This part closes the top of a small robot's hull and carries its controls and the base of a lifting arm. Ten a year, used in rain.

Datum: middle of the rear edge; x forward, y left, in mm.
- The hull below is 573 long and 268 wide, with a foam gasket on a tapped 8 mm rim. Round each M5 screw a 1 mm steel washer stands in the gasket and takes the screw's force.
- M5 rim screws: seven equally spaced places from x = 10 to 563, at y = ±124.
- M5 screws of the arm's base, into the same rim: (526, ±32), (546, ±32), (9, ±14).
- 22 mm main switch at (136, −85) and stop button at (113, 98).
- M16 cable socket at (358, 102).
- M6 aerial studs at (196, −85) and (390, −105).
- M8 sensors at (36.8, 28) and (213.8, 28).
- The arm and its drive press with about 110 N and tip forward with 25 N m.
- Low mass matters.

The arm's screws all pass into the rim, so the rim carries the arm and this part is only clamped between them. It can be a flat sheet: 2 mm of 5052, about 0.8 kg. A 3 mm sheet would add 0.4 kg.

It is laser cut in one piece and painted, with no bends. The outline matches the hull, 573 x 268 mm, with 2 mm corner radii. All twenty M5 holes are 6 mm wide. That play lets a flat part find threads in a welded rim that may be slightly out of place.

The openings for fittings are closer, because each is sealed round its own body: 22.3 mm for switch and stop button, 16.2 for the cable socket, 6.5 for the aerials and 8.5 for the sensors. Nothing is tapped here, since 2 mm gives too little thread; every fitting brings its own nut.

CAD program (build123d, mm):

```python
"""Deck. X = 0 lies 368 mm ahead of the rear edge, from which the brief counts; the underside is Z = 0."""

import math
from build123d import *

SHEET = 2
HULL_Y = 134  # outer face of a side
INSIDE_Y = HULL_Y - SHEET
REAR_X = -368
FRONT_X = 205
RIM_W = 16
DECK_SCREWS = [(REAR_X + 10 + k * (FRONT_X - REAR_X - 20) / 6, s * (INSIDE_Y - RIM_W / 2)) for k in range(7) for s in (-1, 1)]
SWITCH_AT, STUB_AERIAL_AT, WHIP_AT = (-232, -85), (-172, -85), (22, -105)
TRUNK_AT, STOP_AT = (-10, 102), (-255, 98)
PANEL_HOLE = 22.3
M16_HOLE = 16.2
AERIAL_HOLE = 6.5
CLEAR = {3: 3.4, 4: 4.5, 5: 5.5, 6: 6.6, 8: 8.5, 10: 10.5}  # clearance holes
LINK, LINK_ANGLE = 450, 25
LINK_RANGE = (10, 45)
FOOT_X = 145
SPAN = LINK * math.cos(math.radians(LINK_ANGLE))
LIFT_RANGE = [SPAN - LINK * math.cos(math.radians(a)) for a in LINK_RANGE]
ROD_Y = 28
BLOCK_SCREWS = [(x, s * 32) for x in (13, 33) for s in (-1, 1)]
TAIL_X = -359
TAIL_SCREW_Y = 14
CARRIAGE_X = (-36, 22)
SENSOR_XS = (FOOT_X - SPAN + LIFT_RANGE[0] + CARRIAGE_X[0] + 3, FOOT_X - SPAN + LIFT_RANGE[1] + CARRIAGE_X[1] - 3)


def holes(diameter, *places, mouth=None):
    """Through holes at the given places; mouth is the diameter of a countersink."""
    with Locations(*places):
        if mouth:
            CounterSinkHole(diameter / 2, mouth / 2, counter_sink_angle=90)
        else:
            Cylinder(diameter / 2, 4 * LINK, mode=Mode.SUBTRACT)


def block(x, y, z, mode=Mode.ADD):
    """A box between the pairs of coordinates x, y and z."""
    with Locations((sum(x) / 2, sum(y) / 2, sum(z) / 2)):
        Box(abs(x[1] - x[0]), abs(y[1] - y[0]), abs(z[1] - z[0]), mode=mode)


def both(size):
    return -size, size


def deck_screw_places():
    return DECK_SCREWS + [(FOOT_X + x, y) for x, y in BLOCK_SCREWS] + [(TAIL_X, y) for y in both(TAIL_SCREW_Y)]


with BuildPart() as deck:
    block((REAR_X, FRONT_X), both(HULL_Y), (0, SHEET))
    fillet(deck.edges().filter_by(Axis.Z), 2)
    holes(6, *deck_screw_places())
    holes(PANEL_HOLE, SWITCH_AT, STOP_AT)
    holes(AERIAL_HOLE, STUB_AERIAL_AT, WHIP_AT)
    holes(M16_HOLE, TRUNK_AT)
    holes(CLEAR[8], *[(x, ROD_Y) for x in SENSOR_XS])

result = deck.part
```
